On a drone's telescopic nose leg, a pair of scissor links passes the steering torque from the turning strut to the sliding fork. Design the upper arm of the scissors, which is two equal pieces, one on each side; 120 pieces a year. At the top they straddle a lug on the strut, 7.94 mm thick with a 4.1 mm hole, 23 mm behind the leg's axis. At the knee they straddle the lower link, also 7.94 mm thick with a 4.1 mm hole, and as long as this one. The lower link's far pivot is on the fork, also 23 mm behind the axis, and the distance between the two outer pivots changes from 18 to 44 mm as the leg works. The pins are 4 × 16 mm dowels. The steering servo gives up to 3.5 N m.

The scissors must never come near straight, or they would lose their grip on the steering. With 55 mm between holes, each link still stands 66° off the line between the outer pivots when these are 44 mm apart.

The knee then lies about 73 mm behind the axis, so 3.5 N m becomes only 48 N sideways. Over 55 mm that bends the pair with 2.6 N m. Two plates 10 mm wide and 3.04 mm thick, with 6 mm of width left beside the hole, see about 140 MPa there, even if the pins that tie them together are ignored.

The pieces are laser-cut from 6061 sheet with round ends. Both holes are reamed to 3.98 mm, so the plates grip the dowels, and the pins turn in the lug and the lower link. The stack is about 14.2 mm wide and fits the 16 mm pins.

CAD program (build123d, mm):

```python
"""Upper link. The upper pair is pressed on the pins; the lower link runs on them."""

import math
from build123d import *

SHEET = 3.04  # stock aluminium sheet for the small fittings
PIN_SEAT = 3.98  # reamed undersize, to grip a 4 mm dowel
LUG_W = 7.94
LINK = 55


def sin(angle):
    return math.sin(math.radians(angle))


def tan(angle):
    return math.tan(math.radians(angle))


def upward(wire):
    face = Face(wire)
    return face if face.normal_at().Z > 0 else -face


def outline(*corners):
    """A face in XY with straight sides; a corner is (x, y) or (x, y, radius)."""
    edges, ends = [], []
    for before, here, after in zip(corners[-1:] + corners[:-1], corners, corners[1:] + corners[:1]):
        at, radius = Vector(*here[:2]), here[2] if len(here) > 2 else 0
        a, b = (Vector(*before[:2]) - at).normalized(), (Vector(*after[:2]) - at).normalized()
        half = a.get_angle(b) / 2
        ends.append((at + a * (radius / tan(half)), at + (a + b).normalized() * (radius / sin(half) - radius), at + b * (radius / tan(half))) if radius and half < 89.9 else (at, at, at))
    for (start, middle, end), following in zip(ends, ends[1:] + ends[:1]):
        if (end - start).length > 1e-6:
            edges.append(Edge.make_three_point_arc(start, middle, end))
        if (following[0] - end).length > 1e-6:
            edges.append(Edge.make_line(end, following[0]))
    return upward(Wire(edges))


def window(x0, x1, y0, y1, radius=0):
    return outline((x0, y0, radius), (x1, y0, radius), (x1, y1, radius), (x0, y1, radius))


def disc(x, y, d):
    return Face(Wire.make_circle(d / 2, Plane((x, y, 0))))


def flat_piece(thickness, face, *openings):
    """A piece cut from sheet, lying about its middle plane."""
    with BuildPart() as piece:
        with BuildSketch(Plane.XY.offset(-thickness / 2)):
            add(face)
            for opening in openings:
                add(opening, mode=Mode.SUBTRACT)
        extrude(amount=thickness)
    return piece.part


upper = True

result = flat_piece(SHEET if upper else LUG_W, window(-5, LINK + 5, -5, 5, 5), *(disc(x, 0, PIN_SEAT if upper else 4.1) for x in (0, LINK)))
```
